On top of a welded stand, this part receives the cast base of a robot arm. From the stand's centre, four upright 45 mm square tubes have their axes at ±207.5 mm both ways, and level tubes of the same size join them all round, flush with their tops; they carry this part from below, and nothing may stand out past the tubes by more than 5 mm. The base is held by four M16 bolts on a 320 mm square, with nuts below, and a hard stop of the arm pulls each of two bolts with 3.1 kN; 300 a year.

The frame gives a closed square of support, and the bolts pull just inside it. A plain plate is enough: 10 mm S235, laser-cut, 460 mm square, so its edges are flush with the tubes. Its corners have the 4.5 mm radius of the tube.

The four 18 mm holes are on the 320 mm square. Each is 25 mm from the inner face of the nearest tube at 185 mm, which leaves about 11 mm between the nut's corners and the tube. That short lever keeps bending low. Taking only a 60 mm strip of plate, 3,100 × 25 / (60 × 10² / 6) = 78 N/mm², a third of yield.

The plate has no other openings, so one cut outline and four holes finish it before welding.

The part in build123d (millimetres):

```python
"""Stool top."""

import math
from build123d import *

UP = (Align.CENTER, Align.CENTER, Align.MIN)
CENTRE = ((0, 0),)
CLEARANCE = {3: 3.4, 4: 4.5, 5: 5.5, 6: 6.6, 8: 9, 10: 11, 12: 13.5, 16: 18}  # ISO 273, medium series, but 0.5 over its 17.5 for M16


def corners(x, y):
    return (x, y), (-x, y), (-x, -y), (x, -y)


def oblong(x, y, length, width, r):
    """The corner circles of a rounded rectangle."""
    return tuple((x + u, y + v, r) for u, v in corners(length / 2 - r, width / 2 - r))


STOOL = 460
STOOL_PLATE = 10
TUBE_CORNER = 4.5
BOLT_AT = 160
BOLT_SPOTS = corners(BOLT_AT, BOLT_AT)


def outline(circles, inset=0, plane=Plane.XY):
    """The face inside a band drawn anticlockwise round circles (x, y, radius); a negative radius is a hollow curve."""
    circles = [(Vector(x, y), r - inset) for x, y, r in circles]
    runs = []
    for (a, ra), (b, rb) in zip(circles, circles[1:] + circles[:1]):
        out = (b - a).normalized().rotate(Axis.Z, -math.degrees(math.acos((ra - rb) / (b - a).length)))
        runs.append((a + out * ra, b + out * rb))
    with BuildSketch(plane) as sketch:
        with BuildLine():
            for (start, end), (onward, _) in zip(runs, runs[1:] + runs[:1]):
                Line(start, end)
                TangentArc(end, onward, tangent=end - start)
        make_face()
    return sketch.sketch.face()


def rod(d, start, end, spots=CENTRE, mode=Mode.ADD):
    with Locations(*[(x, y, start) for x, y in spots]):
        Cylinder(d / 2, end - start, align=UP, mode=mode)


with BuildPart() as top:
    extrude(outline(oblong(0, 0, STOOL, STOOL, TUBE_CORNER)), STOOL_PLATE, dir=(0, 0, 1))
    rod(CLEARANCE[16], 0, STOOL_PLATE, BOLT_SPOTS, Mode.SUBTRACT)

result = top.part
```
